When a robot's column has turned a little past half a turn, a dog on it must be caught, whichever way it came. The catching piece slides on a fixed rod between two buffers. Heights are from the rod's axis, lengths from the middle of the rod.

- Rod: 29.9 mm diameter. Buffer faces at ±78.
- Dog: 36 mm wide along the rod, its underside at 29 high. Its lower edges are rounded 4 mm, so its flanks begin at 33. It must come to rest with its middle 28 mm past the rod's middle, either way.
- A flat rail 22 below the axis may steady the piece.
- On the column's side a turning ring leaves 25 mm beside the axis.
- Force: 18 kN when the drive leans on the stop, 41 kN at its peak.
- 1,000 a year.

The stopping point ties two lengths together. From the buffer at 78, half the block, half the finger and half the dog must leave 28, so half block plus half finger is 32 mm. I give the block 44 mm along the rod, for a long guide, and the finger 20.

The finger rises to 48 and overlaps the dog by 19 mm, of which the dog's rounded edge leaves 15 to bear. At 41 kN, acting 19 mm above the block, its root sees about 322 MPa, and normalised C45 bar of this thickness yields at 305; at 18 kN it is 141. So in C45 the finger would miss the peak by 17 MPa. I therefore make the piece of quenched and tempered 42CrMo4, which bears about 650, twice what the peak asks. The finger's corners are rounded 8 mm, because the dog arrives on an arc.

The block is 42 wide, which clears the ring by 4 mm, and 43 high. Its flat underside runs 0.5 mm above the rail, so it cannot roll round the rod. It is milled from one bar, bought already tempered so that no later hardening warps the bore, with a 30 mm bore, and blackened.

The part in FreeCAD (millimetres):

```python
"""Drag slider, of quenched and tempered 42CrMo4."""

import FreeCAD as App
import Part
from FreeCAD import Vector

LEAD_IN = 0.8  # chamfer at the mouth of a seat


def slab(length, width, height, radius, z=0):
    """A block centred on the Z axis, with its upright corners rounded."""
    block = Part.makeBox(length, width, height, Vector(-length / 2, -width / 2, z))
    upright = [e for e in block.Edges if e.BoundBox.ZLength > height / 2]
    return block.makeFillet(radius, upright)


DRAG_ROD_D = 30
SLIDER, FINGER = (42, 44, 43), (20, 48, 8)  # across, along the rod, high; the finger's thickness, top and corners

slider = slab(SLIDER[0], SLIDER[1], SLIDER[2], 2, -SLIDER[2] / 2)
finger = slab(SLIDER[0], FINGER[0], FINGER[1], FINGER[2])
body = slider.fuse(finger).removeSplitter()

r, mouth = DRAG_ROD_D / 2, SLIDER[1] / 2
end = mouth - (SLIDER[1] + 0.5)
bore_profile = Part.makePolygon([
    Vector(0, mouth, 0),
    Vector(r + LEAD_IN, mouth, 0),
    Vector(r, mouth - LEAD_IN, 0),
    Vector(r, end, 0),
    Vector(0, end, 0),
    Vector(0, mouth, 0),
])
slider_bore = Part.Face(bore_profile).revolve(Vector(0, 0, 0), Vector(0, 1, 0), 360)

result = body.cut(slider_bore)
Part.show(result)
```
